Each wheel of a rubber-tracked mover has a ribbed hub with toothed drums side by side. This is the outermost drum, one at each end of the hub.

The hub is 50 mm across with four ribs, 6 mm wide, out to 30 mm radius. Measure from the circlip that holds the drum, positive toward the wheel's middle. The next piece on the hub begins at +12.5 mm. The belt's edge lies at −9 mm or beyond, and a fixed bar stands at −9.5 mm. A chain, with the clip of its link, may come as near as +5 mm at any radius from 37 mm outward, as it runs off past the drum's rim to the motor. The circlip and a 50 mm ring beside it need free room.

The belt lies on a radius of 51 mm. It has teeth 2.4 mm high, 5.7 mm wide at the foot and 3.2 mm at the tip. Their pitch is 12.5 mm along the belt's cord, which lies at 51.7 mm radius, 26 to the turn. This drum's share is 230 N of load and 8 N m. It runs wet and gritty, without grease. 8,000 a year.

Acetal runs against wet rubber without grease or rust, and 8,000 pieces a year suit a mould.

The sleeve has to fill 12.5 mm between circlip and neighbour, yet the belt needs support further out and the chain needs room further in. So the toothed rim is shifted: it is 11.5 mm wide and reaches from −7 to +4.5 mm. It overhangs the circlip like a skirt, stays 2.5 mm from the bar and 0.5 mm from the chain's clip.

A 3 mm web joins rim and sleeve, with low ribs on its inner side. Rim and sleeve walls are about 3 mm, so they cool evenly.

The moulded bore has 0.5° of draft, which would bear at one end only. It is broached straight, 0.2 mm clear of the hub all round. The four ribs then carry 8,000 / (4 × 27) = 74 N each, or 1.5 MPa over the 12.5 x 4 mm that their rounded edges leave flat.

CAD program (FreeCAD, mm):

```python
"""Narrow drum."""

import math

import FreeCAD as App
import Part
from FreeCAD import Vector

TOOTH_H = 2.4
DRUM_TEETH = 26
DRUM_R = 51
HUB_D = 50
RIB_W = 6
RIB_R = 30
WIDE_DRUM = 29.5
NARROW_DRUM = 11.5
DRUM_BOSS = 5
DRUM_SKIRT = 7
DRUM_WALL = 3
DRAFT = 0.5
SPLINE_PLAY = 0.2
NARROW_BOSS = 8  # it leaves room for the chain's connecting link, whose clip faces outward
O = Vector(0, 0, 0)
Z = Vector(0, 0, 1)


def polar(radius, angle):
    return radius * math.cos(math.radians(angle)), radius * math.sin(math.radians(angle))


def tan(angle):
    return math.tan(math.radians(angle))


def outline(points, z):
    """A closed wire from its corners, at height z."""
    corners = [Vector(x, y, z) for x, y in points]
    return Part.makePolygon(corners + corners[:1])


def rib_outline(grow, z):
    """Two opposite ribs of the hub as one rounded rectangle, grown all round."""
    radius = 1 + grow
    x, y = RIB_R + grow - radius, RIB_W / 2 + grow - radius
    arcs = [
        Part.makeCircle(radius, Vector(cx, cy, z), Z, start, start + 90)
        for cx, cy, start in ((x, y, 0), (-x, y, 90), (-x, -y, 180), (x, -y, 270))
    ]
    edges = []
    for arc, following in zip(arcs, arcs[1:] + arcs[:1]):
        edges.append(arc)
        edges.append(Part.makeLine(arc.Vertexes[-1].Point, following.Vertexes[0].Point))
    return Part.Wire(edges)


def toothed(tip, root, gap_tip, gap_root, z0, z1, angle):
    """The drum's outline drawn from z0 to z1, its walls leaning in by angle, with a gap on +y; the gap's widths are at the tip and the root."""
    a, b, step = gap_tip / 2 / tip, gap_root / 2 / root, 360 / DRUM_TEETH
    root_x, root_y = root * math.sin(b), root * math.cos(b)
    slope = (tip * math.sin(a) - root_x) / (tip * math.cos(a) - root_y)
    grow = -(z1 - z0) * tan(angle)

    def gap_outline(offset, z):
        y0, y1 = root_y + offset, tip + 2
        x0, x1 = [root_x + slope * (y - root_y) - offset * math.hypot(1, slope) for y in (y0, y1)]
        return outline([(-x0, y0), (x0, y0), (x1, y1), (-x1, y1)], z)

    gap = Part.makeLoft([gap_outline(0, z0), gap_outline(grow, z1)], True, True)
    # the cone's seam is turned into a gap, so that it splits no tooth
    body = Part.makeCone(tip, tip + grow, z1 - z0, Vector(0, 0, z0), Z).rotated(O, Z, 90)
    return body.cut([gap.rotated(O, Z, k * step) for k in range(DRUM_TEETH)])


def drum_room(width, skirt):
    """The cored sectors between a drum's spokes and rim."""
    height = width + 1
    half = 1.2 - height * tan(DRAFT)
    spoke = Part.makeLoft([
        outline([(20, -1.2), (DRUM_R, -1.2), (DRUM_R, 1.2), (20, 1.2)], 0),
        outline([(20, -half), (DRUM_R, -half), (DRUM_R, half), (20, half)], height),
    ], True, True)
    spokes = [spoke.rotated(O, Z, 90 + k * 360 / DRUM_TEETH) for k in (0, 3, 6, 10, 13, 16, 20, 23)]
    return drum_rim(width, skirt + DRUM_WALL, width, -DRAFT).cut(spokes)


def drum_rim(width, z0, z1, angle):
    """The inside of the toothed rim."""
    lean = width * tan(DRAFT)
    return toothed(DRUM_R - DRUM_WALL - lean, DRUM_R - TOOTH_H - DRUM_WALL - lean, 8.4, 5.6, z0, z1, angle)


def drum_sleeve(width, boss, skirt):
    """The hub's round with its four ribs, grown by the sleeve's wall."""
    top = width + boss
    low = DRUM_WALL + 0.4
    high = low - (top - skirt) * tan(DRAFT)
    sleeve = Part.makeCone(HUB_D / 2 + low, HUB_D / 2 + high, top - skirt, Vector(0, 0, skirt), Z)
    ribs = Part.makeLoft([rib_outline(low, skirt), rib_outline(high, top)], True, True)
    return sleeve.multiFuse([ribs, ribs.rotated(O, Z, 90)]).removeSplitter()


def drum(width, boss, skirt, bore):
    """Its teeth begin at z = 0, the skirt's edge; its web and sleeve begin at the skirt's depth, z = 7, where the circlip holds it. z runs toward the wheel's middle. It is cored from both sides."""
    lean = width * tan(DRAFT)
    part = toothed(DRUM_R - lean, DRUM_R - TOOTH_H - 0.2 - lean, 6.4, 3.8, 0, width, -DRAFT)
    part = part.cut(drum_room(width, skirt))
    part = part.cut(drum_rim(width, 0, skirt, DRAFT))
    part = part.fuse(drum_sleeve(width, boss, skirt)).removeSplitter()
    part = part.cut(bore)
    holes = [Part.makeCylinder(2.5, DRUM_WALL, Vector(*polar(37, angle), skirt), Z) for angle in (110, 290)]
    return part.cut(holes).removeSplitter()


def drum_bore():
    """Broached straight, so that a drum bears on the hub's ribs over its whole length."""
    length = WIDE_DRUM + DRUM_BOSS
    bore = Part.makeCylinder(HUB_D / 2 + SPLINE_PLAY, 2 * length, Vector(0, 0, -length), Z)
    ribs = Part.Face(rib_outline(SPLINE_PLAY, -length)).extrude(Vector(0, 0, 2 * length))
    return bore.multiFuse([ribs, ribs.rotated(O, Z, 90)]).removeSplitter()


result = drum(NARROW_DRUM, NARROW_BOSS, DRUM_SKIRT, drum_bore())
Part.show(result)
```
